Housing for a wrist-worn radio transmitter. Datum: middle of the underside; X to the thumb, Y to the fingers, Z outward.
- Board 49.5 × 42 × 1.6, top at Z 38; parts hang to Z 18.9.
- Battery 25 × 37 × 12.5 on 1 mm foam, swelling 1.2. Its 1 mm cover has two 5 mm tongues, at Y -22 and 2, and an ST2.2 × 6.5 screw at (20.6, -15).
- Lid screws ST4.2 at (±22, ±27.5), reaching 12 in.
- Through the -X wall: snap-in switch, 8.5 × 13.5 high, panel 1.6, at Y -14, Z 24; M8 socket with 7.3 flats at Y 5, Z 11.5; USB grip 10.6 × 8.5 at Y 0.5, Z 22.5.
- Twelve 1.4 mm leads leave toward +Y, held by a 2.5 mm cable tie.
- Two straps, 20 × 2, at Y ±19.3, each pulling 30 N inward per side.

Room: 90 × 100 × 47. Indoors, ten a year, no tooling.

With no tooling allowed, I print it in PLA, floor down. The layers then run along the strap bars, which are loaded in bending.

The body is 56 × 67 × 38 mm with 3 mm walls. Four corner bosses take the lid screws in 3.3 mm pilots, 15 deep. Between them, ledges at Z 36.4 carry the board's corners.

The battery's pocket has 0.6 mm play and walls to Z 17.3, which leaves 1.8 mm over the cells. Two slotted catches and a small screw boss hold its cover.

Each side has a 4 mm bar, 3.5 mm clear of the wall for the strap. It deepens from 4 to 6 mm toward its end lugs, where the load enters the wall through a 2 mm root radius.

The leads leave by a rounded neck, 20.5 mm long, blended into the front with an 8 mm radius. Two slots in its floor take the tie. The wall is thinned to 1.6 mm at the switch only, so that its snaps engage.

The part in CadQuery (millimetres):

```python
"""Box."""

import cadquery as cq

BOX_W, BOX_L, BOX_H = 56, 67, 38
WALL = 3
FLOOR = 2.5
BAY_W = 34.4  # between the corner bosses, under the lid
NECK_W, NECK_H, NECK_Z, NECK_L, NECK_BLEND = 32, 16, 12.5, 20.5, 8
NECK_WALL = 2
RAIL_OUT, BAR, RAIL_END = 7.5, 4, 4
LUG_H, LUG_FROM, LUG_EDGE = 6, 27, 1.5  # under each strap the bar deepens into its lug, whose outer edge is chamfered back
SLOT_END, LUG_ROOT = 1.5, 2  # radii at the ends of the slot and between lug and wall
SCREW_IN = 6
SCREW_D = 4.2
SCREW_L = 16
PILOT_D = 3.3
LEDGE = 3  # steps that carry the board's corners
PLAY = 0.3
LEAD_IN = 0.4
TIE_Y, TIE_W, TIE_T, TIE_HEAD = 36.5, 2.5, 1, (5, 4.7, 3.6)  # a cable tie holds the leads to the floor of the neck
BOARD_L = 42
BOARD_T = 1.6
ROW_Y = 0.5
SOCKET_H = 8.5
HEADER_H = 2.5
LEAD_D = 1.4
BATTERY_SIZE = (25, 37, 12.5)  # two 602535 pouch cells
FOAM_SIZE = (22, 33, 1)
POCKET_FLOOR, POCKET_WALL, POCKET_PLAY = 2, 1.6, 0.6
SWELL = 1.8  # room over the cells, which grow by 1.2 in their life
COVER_T = 1
CATCHES, CATCH_SIZE, TONGUE = (-22, 2), (9, 2.8), 5  # two tongues of the cover slide into catches on the pocket's wall
EAR_AT, EAR_SIZE = (20.6, -15), (5, 6)  # and one screw holds its ear
EAR_SCREW = (2.2, 6.5)
EAR_PILOT = 1.7
USB_SIZE, USB_WINDOW = (5.6, 7.5, 2.6), (12, 9)  # the controller's Micro-B socket; a plug's grip is 10.6 x 8.5 at most
POWER_AT, POWER_PANEL = (-14, 24), 1.6  # the wall is thinned for the switch's snaps
ROCKER_CUT = (13.5, 8.5)
JACK_AT = (5, 11.5)
JACK_D = 8
JACK_FLATS = 7.3
STRAP_W = 20
STRAP_Y = (BOX_L - STRAP_W) / 2 - RAIL_END - 0.2
SENSED = ("middle", "index", "thumb")
BOARD_Z = BOX_H - BOARD_T
MICRO_Z = BOARD_Z - SOCKET_H - HEADER_H - BOARD_T  # the face of the controller that carries its parts
POCKET = [size + 2 * POCKET_PLAY for size in BATTERY_SIZE[:2]]
POCKET_AT = ((BAY_W - POCKET[0]) / 2, WALL + (POCKET[1] - BOX_L) / 2)
POCKET_LEFT = POCKET_AT[0] - POCKET[0] / 2
BATTERY_TOP = POCKET_FLOOR + FOAM_SIZE[2] + BATTERY_SIZE[2]
POCKET_TOP = BATTERY_TOP + SWELL
NECK_FLOOR = NECK_Z - NECK_H / 2 + NECK_WALL
ON_BASE = (True, True, False)
SCREWS = [(i * (BOX_W / 2 - SCREW_IN), j * (BOX_L / 2 - SCREW_IN)) for j in (1, -1) for i in (-1, 1)]
CHANNELS = [(name, kind) for kind in ("bend", "pressure") for name in SENSED]
BUNDLE = (len(CHANNELS) * LEAD_D, 2 * LEAD_D)  # the leads lie in two layers under the tie


def bar_height(y):
    start = STRAP_Y - STRAP_W / 2
    return BAR + (LUG_H - BAR) * min(max((abs(y) - start) / (LUG_FROM - start), 0), 1)


def inner_edges(body, face):
    """The edges of the opening in a face of the body."""
    return body.newObject(body.faces(face).val().innerWires()).edges()


def strap_rails():
    """Their lugs bear 24 MPa, half the strength of PLA, while both straps are pulled up with 15 N, whose two legs put 30 on the bar at each fold, and 6.4 at the 4 N that a wrist bears for long."""
    width, top = BOX_W + 2 * RAIL_OUT, LUG_H + LUG_ROOT
    lugs = (
        cq.Workplane("XZ")
        .moveTo(LEAD_IN - width / 2, 0)
        .lineTo(width / 2 - LEAD_IN, 0)
        .lineTo(width / 2, LEAD_IN)
        .lineTo(width / 2, LUG_H - LUG_EDGE)
        .lineTo(width / 2 - LUG_EDGE, LUG_H)
        .lineTo(BOX_W / 2 + LUG_ROOT, LUG_H)
        .tangentArcPoint((-LUG_ROOT, LUG_ROOT))
        .lineTo(BOX_W / 2, top + 1)
        .lineTo(-BOX_W / 2, top + 1)
        .lineTo(-BOX_W / 2, top)
        .tangentArcPoint((-LUG_ROOT, -LUG_ROOT))
        .lineTo(LUG_EDGE - width / 2, LUG_H)
        .lineTo(-width / 2, LUG_H - LUG_EDGE)
        .lineTo(-width / 2, LEAD_IN)
        .close()
        .extrude(BOX_L / 2, both=True)
    )
    ramp = [(y, bar_height(y)) for y in (-LUG_FROM, STRAP_W / 2 - STRAP_Y, STRAP_Y - STRAP_W / 2, LUG_FROM)]
    over_bars = (
        cq.Workplane("YZ")
        .polyline([*ramp, (LUG_FROM, top + 1), (-LUG_FROM, top + 1)])
        .close()
        .extrude(width / 2, both=True)
    )
    slots = (
        cq.Workplane()
        .rarray(BOX_W + RAIL_OUT - BAR, 1, 2, 1)
        .rect(RAIL_OUT - BAR, BOX_L - 2 * RAIL_END)
        .extrude(top + 1)
        .edges("|Z")
        .fillet(SLOT_END)
    )
    return lugs.cut(over_bars).cut(slots)


def battery_pocket():
    """The pocket's walls, with two catches for the cover's tongues and a boss for its screw."""
    center = cq.Workplane(origin=(*POCKET_AT, 0))
    boss = cq.Workplane(origin=(BAY_W / 2, EAR_AT[1], 0)).box(
        (BOX_W - BAY_W - WALL) / 2, EAR_SIZE[1] + 2 * PLAY, POCKET_TOP, centered=(False, True, False)
    )
    pocket = (
        center.box(*(size + 2 * POCKET_WALL for size in POCKET), POCKET_TOP, centered=ON_BASE)
        .union(boss)
        .cut(center.box(*POCKET, POCKET_TOP, centered=ON_BASE))
    )
    pocket = inner_edges(pocket, ">Z").chamfer(LEAD_IN)
    catches = cq.Workplane(origin=(POCKET_LEFT - POCKET_WALL / 2, 0, POCKET_TOP)).pushPoints([(0, y) for y in CATCHES])
    return pocket.union(catches.box(POCKET_WALL, CATCH_SIZE[0], 2 * CATCH_SIZE[1])).cut(
        catches.box(POCKET_WALL, TONGUE + 2 * PLAY, COVER_T + PLAY, centered=ON_BASE)
    )


# Wire neck, blended into the front wall and cut flush with the floor.
neck = (
    cq.Workplane(origin=(0, (BOX_L - WALL) / 2, NECK_Z))
    .box(BOX_W, WALL, 2 * (BOX_H - NECK_Z))
    .union(cq.Workplane("XZ", origin=(0, BOX_L / 2, NECK_Z)).slot2D(NECK_W, NECK_H).extrude(-NECK_L))
)
wall_face = neck.faces("|Y").faces(">Y[-2]").val()
neck = (
    neck.newObject(wall_face.innerWires())
    .edges()
    .fillet(NECK_BLEND)
    .cut(cq.Workplane(origin=(0, 0, -BOX_H)).box(2 * BOX_W, 4 * BOX_L, BOX_H, centered=ON_BASE))
)
box = cq.Workplane().box(BOX_W, BOX_L, BOX_H, centered=ON_BASE).union(neck).union(strap_rails())

# The room between the four corner bosses, with a ledge under each corner of the board.
room = cq.Workplane(origin=(0, 0, FLOOR))
box = box.cut(room.box(BOX_W - 2 * WALL, BOARD_L + 2 * PLAY, BOX_H, centered=ON_BASE)).cut(
    room.box(BAY_W, BOX_L - 2 * WALL, BOX_H, centered=ON_BASE)
)
box = inner_edges(box, ">Z").chamfer(LEAD_IN)
ledges = (
    cq.Workplane()
    .rarray(BOX_W - 2 * WALL, BOARD_L + 2 * PLAY, 2, 2)
    .rect(2 * LEDGE - 1, 2 * LEDGE)
    .extrude(BOARD_Z)
)
box = (
    box.union(ledges)
    .union(battery_pocket())
    .cut(cq.Workplane(origin=(*POCKET_AT, POCKET_FLOOR)).box(*POCKET, FLOOR, centered=ON_BASE))
    .copyWorkplane(cq.Workplane(origin=(*EAR_AT, POCKET_TOP)))
    .cskHole(EAR_PILOT, EAR_SCREW[0], 40, depth=EAR_SCREW[1])
    .cut(
        cq.Workplane("XZ", origin=(0, BOX_L / 2 - WALL, NECK_Z))
        .slot2D(NECK_W - 2 * NECK_WALL, NECK_H - 2 * NECK_WALL)
        .extrude(-NECK_L - WALL)
    )
)
box = inner_edges(box, ">Y").chamfer(LEAD_IN)

# Two slots for the cable tie, and a pocket under the neck for its head.
tie = cq.Workplane(origin=(0, TIE_Y, 0))
box = (
    box.cut(
        tie.box(BUNDLE[0] + 2 * TIE_HEAD[0], 2 * (TIE_Y - BOX_L / 2), NECK_FLOOR - NECK_WALL, centered=ON_BASE)
    )
    .cut(
        tie.rarray(BUNDLE[0] + TIE_T + 1, 1, 2, 1).box(TIE_T + 1, TIE_W + 1, NECK_FLOOR + 1, centered=ON_BASE)
    )
    .copyWorkplane(cq.Workplane(origin=(0, 0, BOX_H)))
    .pushPoints(SCREWS)
    .cskHole(PILOT_D, SCREW_D, 40, depth=SCREW_L - 1)
)

# Openings for USB plug, charging socket and power switch, so that the lid stays on in daily use
jack = cq.Workplane("YZ", origin=(-BOX_W / 2, *JACK_AT))
jack_hole = (
    jack.circle(JACK_D / 2 + 0.15)
    .extrude(WALL)
    .intersect(
        cq.Workplane("YZ", origin=(-BOX_W / 2, *JACK_AT)).rect(2 * JACK_D, JACK_FLATS + 0.3).extrude(WALL)
    )
)
usb_window = (
    cq.Workplane("YZ", origin=(-BOX_W / 2, ROW_Y, MICRO_Z - USB_SIZE[2] / 2))
    .rect(*USB_WINDOW)
    .extrude(WALL)
    .edges("|X")
    .fillet(1)
)
rocker_hole = (
    cq.Workplane("YZ", origin=(-BOX_W / 2, *POWER_AT)).rect(ROCKER_CUT[1], ROCKER_CUT[0] + 0.2).extrude(WALL)
)
snap_room = (
    cq.Workplane("YZ", origin=(POWER_PANEL - BOX_W / 2, *POWER_AT))
    .rect(ROCKER_CUT[1], ROCKER_CUT[0] + WALL)
    .extrude(WALL - POWER_PANEL)
)

result = box.cut(jack_hole).cut(usb_window).cut(rocker_hole).cut(snap_room)
```
